Two side covers close the belt and cable rooms at a robot's elbow, one on each side, mirror images of each other. Design one seal that serves both; IP65, with coolant and oil about.

Datum: the elbow axis, x backward, z up. The cover's rim is five arcs joined by their tangents (centre x, z; radius): 0, 0; 69. −222, −170; 210, hollow. 11, −170; 22. 60, −162; 30. −208, −120; 300. The casting offers a flat land 7 mm wide inside this line, wider round the screws, where it reaches 5.5 mm inward of their axes. The cover presses with an edge 3 mm wide, and at the screws with feet that reach 7.9 mm inward of their axes.

M5 screws stand at (−61.5, 16), (49, 40.5), (82, −66), (77, −177), (0, −180) and (−28, −74). Each runs in a steel sleeve, 6.8 mm outside, which holds cover and casting 2 mm apart. The screw holes aren't sealed from outside.

The cover's moulding leaves a small stub under its rim, on the lowest edge, at x = 12.7. Covers come off for service. We use 1,600 a year.

The sleeves fix the gap at 2 mm, so the thickness follows: 3 mm of closed-cell nitrile sponge, squeezed by a third. It is soft enough for a plastic cover to press down between its screws, and it stands oil.

Water can come in along the screws, so they must lie outside the seal. Plain holes through the gasket would put them in the middle of it. I open each hole to the outer edge as a notch, 6.8 mm wide at the sleeve, and lead the foam round its inner side with a 3.3 mm web. Of this, 2.1 mm lies on the casting and is squeezed; the other 1.2 mm overhangs. Elsewhere the strip follows the rim and fills the 7 mm land, but the cover's edge squeezes only its outer 3 mm.

On the lowest edge a hollow, 14 mm long and 1.2 mm deep, clears the moulding stub, which would otherwise hold the cover off the foam. It leaves 1.8 mm of the squeezed 3 mm. Here and at the screws the seal is narrowest, so the jet test for IP65 must aim at these places.

A flat sheet part can be turned over, so one shape fits both sides. A steel-rule die cuts it in one stroke.

The model, in build123d:

```python
"""Elbow gasket, drawn flat: the origin is on the elbow axis, x runs backward, y is the brief's z, and z is the thickness."""

import math
from dataclasses import make_dataclass
from build123d import *

FOAM = 3
LAND = 7
GATE_RELIEF = (14, 1.2)  # length and depth of the hollow in a gasket's edge that clears the stub of its cover's gate
SLEEVES = {4: (4.4, 5.6), 5: (5.4, 6.8)}  # bore and outside of the steel sleeves that take the cover screws' load and set the squeeze
ELBOW_RIM = [(0, 0, 69), (-222, -170, -210), (11, -170, 22), (60, -162, 30), (-208, -120, 300)]
ELBOW_FLAT = [(-3, 5, 48), (-385, -245, -404), (40, -147, 28), (44, -148, 27), (-330, -135, 401)]
ELBOW_SCREWS = [(-61.5, 16), (49, 40.5), (82, -66), (77, -177), (0, -180), (-28, -74)]
Cover = make_dataclass("Cover", ["rim", "flat", "screws", "skirt", "height", "pockets"], eq=False)
ELBOW_COVER = Cover(ELBOW_RIM, ELBOW_FLAT, ELBOW_SCREWS, 12, 31, {})


def level(z, x=0, y=0):
    return Plane((x, y, z))


def corners(dx, dy):
    return [(dx, dy), (-dx, dy), (-dx, -dy), (dx, -dy)]


def oblong(width, height, radius, x=0, y=0):
    """A rectangle with round corners, as an outline."""
    return [(x + u, y + v, radius) for u, v in corners(width / 2 - radius, height / 2 - radius)]


def outline(circles, grow=0.0):
    """The closed wire round a list of circles, grown outward."""
    circles = [(x, y, r + grow) for x, y, r in circles]
    if len(circles) == 1:
        return Wire.make_circle(circles[0][2], level(0, *circles[0][:2]))
    pairs = list(zip(circles, circles[1:] + circles[:1]))
    normals = [math.atan2(b[1] - a[1], b[0] - a[0]) - math.acos((a[2] - b[2]) / math.dist(a[:2], b[:2])) for a, b in pairs]
    edges = []
    for k, (a, b) in enumerate(pairs):
        sweep = (normals[k] - normals[k - 1]) % math.copysign(math.tau, a[2])
        arc = [(a[0] + a[2] * math.cos(t), a[1] + a[2] * math.sin(t)) for t in (normals[k - 1], normals[k - 1] + sweep / 2, normals[k])]
        edges += [Edge.make_three_point_arc(*arc), Edge.make_line(arc[2], (b[0] + b[2] * math.cos(normals[k]), b[1] + b[2] * math.sin(normals[k])))]
    return Wire(edges)


def outward(circles, point):
    """The way from a point to the nearest place on an outline."""
    return (outline(circles).closest_points(Vertex(*point, 0))[0] - Vector(point)).normalized()


def ear(circles, point, radius):
    """The outline of a screw's notch, or of the web round it, which runs out through the rim."""
    far = Vector(point) + outward(circles, point) * 16
    return [(*point, radius), (far.X, far.Y, radius + 4)]


def cover_gate(cover):
    """A side cover is gated underneath: at the first point found on its rim's level lowest edge, x = 12.7."""
    rim = outline(cover.rim)
    return min((rim @ (k / 400) for k in range(400)), key=lambda point: point.Y)


def flat_piece(circles, thickness, holes, opening=None):
    """A piece of sheet with round holes (points, diameter) and other openings."""
    with BuildPart() as piece:
        with BuildSketch():
            add(Face(outline(circles)))
            if opening:
                add(opening, mode=Mode.SUBTRACT)
            for points, diameter in holes:
                with Locations(*points):
                    Circle(diameter / 2, mode=Mode.SUBTRACT)
        extrude(amount=thickness)
    return piece.part


def gate_relief(gate):
    length, depth = GATE_RELIEF
    return Face(outline(oblong(length, 10, 2, gate.X, gate.Y + depth - 5)))


cover = ELBOW_COVER

notches, ears = ([Face(outline(ear(cover.rim, point, SLEEVES[5][1] / 2 + web))) for point in cover.screws] for web in (0, 3.3))

result = flat_piece(cover.rim, FOAM, [], [Face(outline(cover.rim, -LAND)).cut(*ears), *notches, gate_relief(cover_gate(cover))])
```
